Two of these join a kettle's folding handle to its body, one in front and one behind; that makes 400,000 a year.

Measure from the kettle's vertical axis and from the hob. The body's shoulder is 0.5 mm stainless sheet, a cone sloping down 10 degrees outward, 98.3 mm high at 54.5 mm from the axis. It is usable from about 47 to 61 mm out. Two 3.2 mm holes are ready in it at 54.5 mm, 14 mm either side of the centre line, for 3 mm rivets with 6.8 mm heads. Their pitch scatters by up to 0.3 mm.

The handle turns on a 5 mm rivet shoulder, on a level axis pointing at the kettle's axis, 114.5 mm up. A 10 mm friction spring bears on the bracket's inner face, which must be 61 mm out. The rivet is ordered to suit your thickness.

At worst, one bracket takes 60 N upward. Expect steam and washing.

With the pull at the ear and the rivets 7 mm further in, the bend between them is the place to check. In 304 strip 1.5 mm thick, with the ear 12 mm wide, 60 N × 7.25 mm over 4.5 mm³ gives 97 MPa, well under yield at about 205 MPa.

The ear stands upright with its inner face at 61 mm and a 5.2 mm pivot hole. Its 12 mm width backs the whole friction spring.

The foot is 38 x 9 mm and follows the 10 degree slope. Its two wings bend down by 2.55 degrees, because the shoulder curves away on either side; a flat foot would stand off the sheet at the rivets. One rivet hole is round, 3.2 mm, and locates the bracket. The other is a slot 3.8 mm long that takes up the pitch scatter and stays hidden under the rivet's head.

A progressive die pierces, trims and bends it, and tumbling brightens it and takes off the burrs.

The model, in CadQuery:

```python
"""Bracket, in the frame of its foot.

The origin is on the shoulder under the middle of the foot, 54.5 mm from the kettle's axis.
x runs outward down the 10 degree slope, and z points up, square to the slope.
"""

from math import atan, cos, radians, sin, tan
import cadquery as cq

SHOULDER_R, SHOULDER_Z, SHOULDER_SLOPE = 64.5, 96.5, 10


def shoulder_z(r):
    return SHOULDER_Z + (SHOULDER_R - r) * tan(radians(SHOULDER_SLOPE))


PIVOT_Z = 114.5
PIVOT_HOLE = 5.2
EAR_X, EAR_T, EAR_WIDTH, EAR_TOP, EAR_BEND, EAR_CORNER = 62.5, 1.5, 12, 6, 1.5, 2
FOOT_R, FOOT_LENGTH, FOOT_WIDTH, FOOT_CORNER = 54.5, 38, 9, 3
RIVET_Y, RIVET_HOLE = 14, 3.2  # 3 mm rivets swell in these holes and seal them
RIVET_SLOT = 3.8  # one hole of each foot is this long, under the rivet's head, and takes up the scatter of the pitch
WING = atan(RIVET_Y * sin(radians(SHOULDER_SLOPE)) / FOOT_R)  # the foot's wings bend down to follow the shoulder

drop = (FOOT_LENGTH - RIVET_Y) / 2 * tan(WING)
outer = EAR_BEND + EAR_T  # outer radius of the bends

# Foot: one wing, mirrored
wing_c, wing_s = cos(WING), sin(WING)
wing_y = RIVET_Y / 2 - EAR_BEND * tan(WING / 2)  # where the bend starts
foot = (
    cq.Workplane("YZ", origin=(-FOOT_WIDTH / 2, 0, 0))
    .moveTo(0, 0)
    .lineTo(wing_y, 0)
    .tangentArcPoint((wing_y + EAR_BEND * wing_s, EAR_BEND * wing_c - EAR_BEND), relative=False)
    .lineTo(FOOT_LENGTH / 2, -drop)
    .lineTo(FOOT_LENGTH / 2 + EAR_T * wing_s, -drop + EAR_T * wing_c)
    .lineTo(wing_y + outer * wing_s, outer * wing_c - EAR_BEND)
    .tangentArcPoint((wing_y, EAR_T), relative=False)
    .lineTo(0, EAR_T)
    .close()
    .extrude(FOOT_WIDTH)
    .faces(">Y")
    .edges("#X")
    .fillet(FOOT_CORNER)
    .mirror("XZ", union=True)
)

# Ear: upright on the kettle, so it leans in the frame of the foot
slope = radians(SHOULDER_SLOPE)
ear_c, ear_s = cos(slope), sin(slope)
corner_x = (EAR_X - FOOT_R) / ear_c
bend_x = corner_x - outer * tan(radians(90 + SHOULDER_SLOPE) / 2)  # where the bend starts


def on_ear(z):
    """The point (x, z) of the ear's outer face at a height of the kettle."""
    height = z - shoulder_z(EAR_X)
    return corner_x - height * ear_s, height * ear_c


top_x, top_z = on_ear(PIVOT_Z + EAR_TOP)
ear = (
    cq.Workplane("XZ", origin=(0, EAR_WIDTH / 2, 0))
    .moveTo(0, 0)
    .lineTo(bend_x, 0)
    .tangentArcPoint((bend_x + outer * ear_c, outer + outer * ear_s), relative=False)
    .lineTo(top_x, top_z)
    .lineTo(top_x - EAR_T * ear_c, top_z - EAR_T * ear_s)
    .lineTo(bend_x + EAR_BEND * ear_c, outer + EAR_BEND * ear_s)
    .tangentArcPoint((bend_x, EAR_T), relative=False)
    .lineTo(0, EAR_T)
    .close()
    .extrude(EAR_WIDTH)
    .faces(">Z")
    .edges("#Y")
    .fillet(EAR_CORNER)
)

# Holes, square to the wings and the ear
rivet_y, rivet_z = RIVET_Y / 2 * (1 + wing_c), -RIVET_Y / 2 * wing_s
rivet_hole = (
    cq.Workplane(cq.Plane(origin=(0, -rivet_y, rivet_z), xDir=(1, 0, 0), normal=(0, -wing_s, wing_c)))
    .circle(RIVET_HOLE / 2)
    .extrude(2, both=True)
)
rivet_slot = (
    cq.Workplane(cq.Plane(origin=(0, rivet_y, rivet_z), xDir=(0, wing_c, -wing_s), normal=(0, wing_s, wing_c)))
    .slot2D(RIVET_SLOT, RIVET_HOLE)
    .extrude(2, both=True)
)
pivot_x, pivot_z = on_ear(PIVOT_Z)
pivot_hole = (
    cq.Workplane(cq.Plane(origin=(pivot_x, 0, pivot_z), xDir=(0, 1, 0), normal=(ear_c, 0, ear_s)))
    .circle(PIVOT_HOLE / 2)
    .extrude(2, both=True)
)

result = foot.union(ear).cut(rivet_hole).cut(rivet_slot).cut(pivot_hole)
```
